Three gears in a ring bender's drive sit on keyed shaft ends and have to be drawn on and kept there. One design should serve all three, which makes 450 a year.

Two are wheels with a 40 mm bore and a hub 70 mm across. In the hub's face the keyways reach 23.3 mm from the axis. The third is a pinion with a 35 mm bore and a hub 52 mm across. In every case the shaft ends 1 mm inside the hub's face and has a central M10 thread.

The pinion is the cramped one: a sheet-metal shutter slides past 9 mm in front of its hub, and nothing may touch it, screw head included. The gears have straight teeth, so there is no steady thrust; the part takes the screw's pull. It turns at up to 35 rpm in both directions, in grease behind covers.

One disc, 55 mm across and 7 mm thick, fits all three places. On the wheels it reaches 4.2 mm beyond the keyways' floors, so it bears on a closed ring of hub and also keeps the keys in. On the pinion it covers the whole 52 mm face.

Thickness is set by the shutter. 7 mm leaves 2 mm of the 9 mm free, but only if the screw does not stand out. The hole is therefore countersunk for an M10 screw: 22.4 mm at the mouth, narrowing to 11 mm, with 1.3 mm of straight hole left below the cone.

The back is flat. As each shaft ends 1 mm inside its hub, the washer presses on the gear and never on the shaft, so the screw's whole pull draws the gear home.

It is turned from C45 bar, countersunk, parted off and faced, with 0.5 mm chamfers on both edges.

The model, in build123d:

```python
"""End washer."""

from build123d import *

RIGHT = (1, 0, 0)
REAR = (0, 1, 0)
UP = (0, 0, 1)
DOWN = (0, 0, -1)
ORIGIN = (0, 0, 0)
CUT = Mode.SUBTRACT
CLEAR = {4: 4.5, 5: 5.5, 6: 6.6, 8: 9, 10: 11, 12: 13.5}
END_WASHER_D = 55
END_WASHER_T = 7


def at(point, axis=UP, x_dir=None):
    """The place at a point whose z runs along axis."""
    return Location(Plane(origin=point, x_dir=x_dir or (UP if abs(Vector(axis).Z) < 1e-6 else RIGHT if abs(Vector(axis).X) < 1e-6 else REAR), z_dir=axis))


def outline(points, plane=Plane.XZ):
    """A polygon; on Plane.XZ it is a half section to revolve about z."""
    with BuildSketch(plane) as sketch:
        Polygon(*points, align=None)
    return sketch.sketch


def steps(start, *lands, edge=1):
    """Half section of a shaft from (diameter, end) lands, with both ends chamfered."""
    points, z = [], start
    for d, end in lands:
        points += [(d / 2, z), (d / 2, end)]
        z = end
    first, last = points[0][0], points[-1][0]
    return outline([(0, start), (first - edge, start), (first, start + edge), *points[1:-1], (last, z - edge), (last - edge, z), (0, z)])


def holes(starts, along, *section):
    """Holes of one half section, (diameter, depth) from the mouth inward."""
    face = Face(Wire.make_polygon([ORIGIN, *((d / 2, 0, z) for d, z in section)]))
    with Locations(*[at(start, along) for start in starts]):
        add(Solid.revolve(face, 360, Axis.Z), mode=CUT)


def countersink(starts, along, d, depth):
    """Clearance holes for ISO 10642 screws."""
    holes(starts, along, (2.24 * d, 0), (CLEAR[d], (2.24 * d - CLEAR[d]) / 2), (CLEAR[d], depth), (0, depth))


with BuildPart() as part:
    revolve(steps(0, (END_WASHER_D, END_WASHER_T), edge=0.5), Axis.Z)
    countersink([(0, 0, END_WASHER_T)], DOWN, 10, END_WASHER_T)

result = part.part
```
